- Braces a drone's landing skid so that it cannot tip about its long axis on the flat leg above it.
- Datum: the leg's outer face, and the ground under the skid.
- Leg: vertical sheet with an M3 hole on its centreline, 86 mm above ground.
- Skid: top face 3 mm above ground. An M3 screw comes up through it; a lug gives room out to 19 mm from the leg's face.
- A radio aerial's foot sits on the leg beside the upper hole, starting 5 mm from the centreline.
- Load: 26 N, half the standing weight, on the skid's edge 8 mm from the leg's middle. That is about 24 N at the skid screw.
- Snow and meltwater, -15 to 40 °C.
- Make 20 a year, two to an aircraft.

A bent strip reaches both faces in one piece. I laser-cut it from 1.5 mm 5052, which takes a 1.5 mm inside bend, and anodise it.

The width is 9 mm. That leaves 0.5 mm to the aerial's foot and still carries an M3 nut.

The head lies flat on the leg for 15 mm. The strip then leans out 12° and turns back under itself, so its foot lies on the skid and points at the leg. The foot's hole comes 6.8 mm from the leg's face. The lean carries the lower bend out past the nut, which goes in from the side.

The foot bends most at that lower bend: 24 N x 8.7 mm over 3.4 mm³ is about 62 MPa, a third of yield. A hard landing on the skid's edge can bend the stay.

The model, in build123d:

```python
"""Leg stay."""

import math
from build123d import *

M3_CLEAR = 3.2
PLATE = 3
STAY_BOLT_Z = 86
STRIP_T, STRIP_R = 1.5, 1.5  # bent sheet: thickness, inside radius
STAY_W, STAY_HEAD, STAY_LEAN, STAY_FOOT, STAY_HEAD_HOLE, STAY_FOOT_HOLE = 9, 15, 12, 11, 5, 4.5


def sin(angle):
    return math.sin(math.radians(angle))


def cos(angle):
    return math.cos(math.radians(angle))


def polar(radius, angle):
    return radius * cos(angle), radius * sin(angle)


def walk(start, heading, steps, side=0):
    """Points along a bent strip, `side` to the left of its centre line. A step is a length, or (angle, radius)."""
    at, legs = Vector(start), []
    for step in steps:
        left = Vector(polar(1, heading + 90))
        if isinstance(step, tuple):
            angle, radius = step
            turn = math.copysign(radius, angle)
            centre = at + left * turn
            legs.append([centre - Vector(polar(turn - side, heading + 90 + angle * k / 2)) for k in range(3)])
            heading += angle
            at = centre - Vector(polar(turn, heading + 90))
        else:
            legs.append([at + left * side, at + left * side + Vector(polar(step, heading))])
            at += Vector(polar(step, heading))
    return legs


STRIP_MID_R = STRIP_R + STRIP_T / 2
STAY_TOP = STAY_BOLT_Z + STAY_HEAD_HOLE
STAY_BENDS = [(STAY_LEAN, STRIP_MID_R), (-90 - STAY_LEAN, STRIP_MID_R)]
STAY_RUN = (STAY_TOP - STAY_HEAD - PLATE - STRIP_T / 2 + walk((0, 0), -90, STAY_BENDS)[-1][-1].Y) / cos(STAY_LEAN)
STAY_STEPS = [STAY_HEAD, STAY_BENDS[0], STAY_RUN, STAY_BENDS[1], STAY_FOOT]
STAY_FOOT_X = walk((STRIP_T / 2, STAY_TOP), -90, STAY_STEPS)[-1][-1].X + STAY_FOOT_HOLE


def facing(point, way):
    """A place whose z axis points along `way`: a screw's head looks that way."""
    return Location(Plane(origin=point, z_dir=way))


def strip_section(start, heading, steps, thickness):
    """The edge view of a bent strip."""
    left, right = (walk(start, heading, steps, s * thickness / 2) for s in (1, -1))
    with BuildSketch() as shape:
        with BuildLine():
            for leg in left + right:
                ThreePointArc(*leg) if len(leg) == 3 else Line(*leg)
            Line(left[0][0], right[0][0])
            Line(left[-1][-1], right[-1][-1])
        make_face()
    return shape.sketch


with BuildPart() as stay:
    with BuildSketch(Plane.XZ):
        add(strip_section((STRIP_T / 2, STAY_TOP), -90, STAY_STEPS, STRIP_T))
    extrude(amount=STAY_W / 2, both=True)
    with Locations(facing((STRIP_T, 0, STAY_BOLT_Z), (1, 0, 0)), (STAY_FOOT_X, 0, PLATE + STRIP_T)):
        Hole(M3_CLEAR / 2, STRIP_T)

result = stay.part
```
